- Keeps hair and fluff off the sponge under a robot vacuum's filter.
- Datum: the lower rim of the filter box, z = 0, under the filter's middle; x along the filter.
- The rim surrounds an opening of 109 × 47 and is 112.2 long outside. The sponge fills the opening down to z 0.
- Two springy tabs hang from the filter through the sponge: 14 wide, x 51.6 to 53 on each side. Each has a barb, 0.6 outward, whose catch is at z −1.5; the tabs end at z −10.
- The grille must come off by hand and stay on otherwise.
- Box and grille are lifted through an opening that reaches 57.8 either side and 26.8 behind the middle.
- If it clogs, 2 kPa presses it against the rim.
- Make 60,000 a year.

The filter's tabs already reach through here, so they can hold the grille too. It is a flat ABS plate 1.4 thick, which leaves 0.1 above the barbs. Each tab passes a slot of 2.2 × 14.4 and can flex inward by 0.7, enough for its 0.6 barb to snap through. Pinching both tabs frees the plate.

The plate is 112.2 × 50.2 and rests on the rim, so suction only seats it harder.

Two rows of 24 slots, each 2.6 × 19 at a pitch of 4, stop tangles and leave 2,300 mm² open, about half of the filter's face. The bars between them are 1.4 wide. Clogged at 2 kPa, a bar carries 0.38 N over the opening's 47 mm, which is about 5 MPa.

All openings run straight through, so a plain two-part mould makes it, gated at the edge.

The model, in build123d:

```python
"""Filter grille. It lies on the rim of the filter box, and clicks over the filter's tabs.
Here z = 0 is the plate's underside, 1.4 below the rim, and y = 0 lies 87.5 ahead of the filter's middle."""

from build123d import *

WALL = 2
DRAFT = 0.6
RUN = 0.2
GAP = 0.3
FILTER_X = 53
FILTER_Y = (-109.5, -65.5)
TAPE_GAP = 1.4
PULL_W = 14
PULL_T = 1.4
PULL_BARB = 0.5
SIEVE_T, SIEVE_SLOT, SIEVE_PITCH, SIEVE_SLOTS = 1.4, 2.6, 4, 24  # the grille that keeps hair off the sponge


def block(x0, x1, y0, y1, r=0):
    with BuildSketch() as shape:
        with Locations(((x0 + x1) / 2, (y0 + y1) / 2)):
            RectangleRounded(abs(x1 - x0), abs(y1 - y0), r) if r else Rectangle(abs(x1 - x0), abs(y1 - y0))
    return shape.sketch


def slot(length, width, at=(0, 0)):
    with BuildSketch() as shape:
        with Locations(at):
            SlotOverall(length, width)
    return shape.sketch


def prism(sketch, z0, z1, draft=DRAFT, on=Plane.XY):
    """The sketch drawn from z0 to z1, its sides leaning in toward z1."""
    solids = []
    for face in sketch.faces():
        solid = Solid.extrude(Pos(0, 0, z0) * face, (0, 0, z1 - z0))
        if draft:
            sides = [f for f in solid.faces() if abs(f.normal_at().Z) < 0.5]
            solid = solid.draft(sides, Plane((0, 0, z0), z_dir=(0, 0, z1 - z0)), draft)
        solids.append(on.location * solid)
    return solids


def pad(sketch, z0, z1, draft=DRAFT, on=Plane.XY):
    add(prism(sketch, z0, z1, draft, on))


def pocket(sketch, z0, z1, draft=DRAFT, on=Plane.XY):
    add(prism(sketch, z0, z1, draft, on), mode=Mode.SUBTRACT)


def pierce(sketch, z0, z1, on=Plane.XY):
    pocket(sketch, z0, z1, 0, on)


def placed(sketch, places):
    """Copies of the sketch at each (x, y, angle)."""
    return Sketch([Pos(x, y) * Rot(0, 0, a) * f for x, y, a in places for f in sketch.faces()])


def twinned(sketch):
    return sketch + sketch.mirror(Plane.YZ).rotate(Axis.Z, 0)


BOX_WALL = TAPE_GAP + WALL


def filter_outline(grow=0):
    return block(-FILTER_X - grow, FILTER_X + grow, FILTER_Y[0] - grow, FILTER_Y[1] + grow, max(2 + grow, 1))


def pull_slots(inward, outward):
    """Where the filter's pull tabs pass."""
    y = sum(FILTER_Y) / 2
    return twinned(block(FILTER_X - PULL_T - inward, FILTER_X + outward, y - PULL_W / 2 - RUN, y + PULL_W / 2 + RUN))


y, length = sum(FILTER_Y) / 2, (FILTER_Y[1] - FILTER_Y[0]) / 2 - 3
slots = [(SIEVE_PITCH * (k - (SIEVE_SLOTS - 1) / 2), y + way * (length / 2 + 1), 90) for k in range(SIEVE_SLOTS) for way in (1, -1)]
with BuildPart() as grille:
    pad(filter_outline(BOX_WALL - GAP), 0, SIEVE_T, 0)
    pierce(placed(slot(length, SIEVE_SLOT), slots) + pull_slots(PULL_BARB + RUN, 0.1), 0, SIEVE_T)

result = grille.part
```
